- Forefinger key in the side wall of a toy remote.
- Datum: where the key's axis meets the wall's outer face; X along the wall, Y toward the remote's face, depths inward.
- Wall: 1.6 thick, curved outward to a 45 mm radius along X.
- Window: 14.4 × 7.4, centred. The case's seam crosses it at Y = −2.15, so the key is laid in before the case closes.
- Switch plunger: 1.6 across, on the axis, tip at 2.2 deep. It moves 0.25 at 1.6 N and returns by itself.
- Fingers often press near one end; the switch must still work.
- The key must stay in the case when shaken.
- Needed: 200,000 a year.

The key fills its window with about 0.2 mm of play all round: 14 × 7 mm, standing 1 mm proud. Its face follows the wall's 45 mm curve and has 0.6 mm rounded edges.

Two ears, reaching about 1.7 mm past the ends, catch behind the wall and keep the key in. Pressed near one end, the key rocks on the far ear, and its middle still moves the plunger. A small pad on each ear, 0.25 mm high, takes up part of the gap to the wall.

ABS, moulded in two plates, does for this light load. A solid block would sink at the face, so two pockets hollow the back and leave a front wall of 1.3 mm. The rib left between them, about 1.5 mm wide, lies on the axis and presses the plunger.

CAD program (build123d, mm):

```python
"""Shoulder key."""

import functools
import math
from build123d import *

KEY_CURVE = 45
KEY_L = 14
KEY_H = 7
KEY_OUT = 1.0
KEY_BACK, KEY_EAR, KEY_EAR_DROP = 2.2, (2.8, 5, 1.05), 0.7  # from the outer wall to the key's back; pressed off its middle, it rocks on its ears


def polar(radius, angle):
    return radius * math.cos(math.radians(angle)), radius * math.sin(math.radians(angle))


def tapered(plane, length, width, height, angle, radius=0.0):
    """A block that stands on the plane and narrows by the draft angle."""
    with BuildPart() as block:
        with BuildSketch(plane):
            RectangleRounded(length, width, radius) if radius else Rectangle(length, width)
        extrude(amount=height)
        draft(block.faces().filter_by(plane, reverse=True), plane, angle)
    return block.part


def facing_up(x, y, z, angle=0):
    return Plane((x, y, z), x_dir=(*polar(1, angle), 0), z_dir=(0, 0, 1))


def key_barrel(depth):
    """A solid whose face follows the case's outer wall at a shoulder key, so far in from it; the key's Z points outward."""
    with BuildPart() as barrel:
        with Locations((0, 0, -KEY_CURVE)):
            Cylinder(KEY_CURVE - depth, 50, rotation=(90, 0, 0))
    return barrel.part


@functools.cache
def make_shoulder_key():
    with BuildPart() as pads:  # one on each ear, where the wall lies further off
        with Locations((0, 1 - KEY_H / 2)), GridLocations(KEY_L + 1.8, 0, 2, 1):
            Box(1.2, 1, 10)
        add(key_barrel(KEY_BACK - 0.25), mode=Mode.INTERSECT)
    with BuildPart() as ears:
        with Locations((0, -KEY_EAR_DROP)), GridLocations(KEY_L + 0.6, 0, 2, 1):
            Box(*KEY_EAR[:2], 10)
        add(key_barrel(KEY_BACK), mode=Mode.INTERSECT)
        add(pads.part)
        add(key_barrel(KEY_BACK + KEY_EAR[2]), mode=Mode.SUBTRACT)
    with BuildPart() as key:
        add(tapered(facing_up(0, 0, -4), KEY_L + 0.1, KEY_H + 0.1, 6, 1, 0.9))
        add(key_barrel(-KEY_OUT), mode=Mode.INTERSECT)
        fillet(key.faces().sort_by(Axis.Z)[-1].edges(), 0.6)
        add(key_barrel(KEY_BACK), mode=Mode.SUBTRACT)
        for x in (-3.3, 3.3):  # the rib between the two pockets presses the switch
            add(tapered(facing_up(x, 0, -4), 5.1, KEY_H - 2.2, 4, 1, 0.4) & key_barrel(0.3), mode=Mode.SUBTRACT)
        add(ears.part)
    return key.part


result = make_shoulder_key()
```
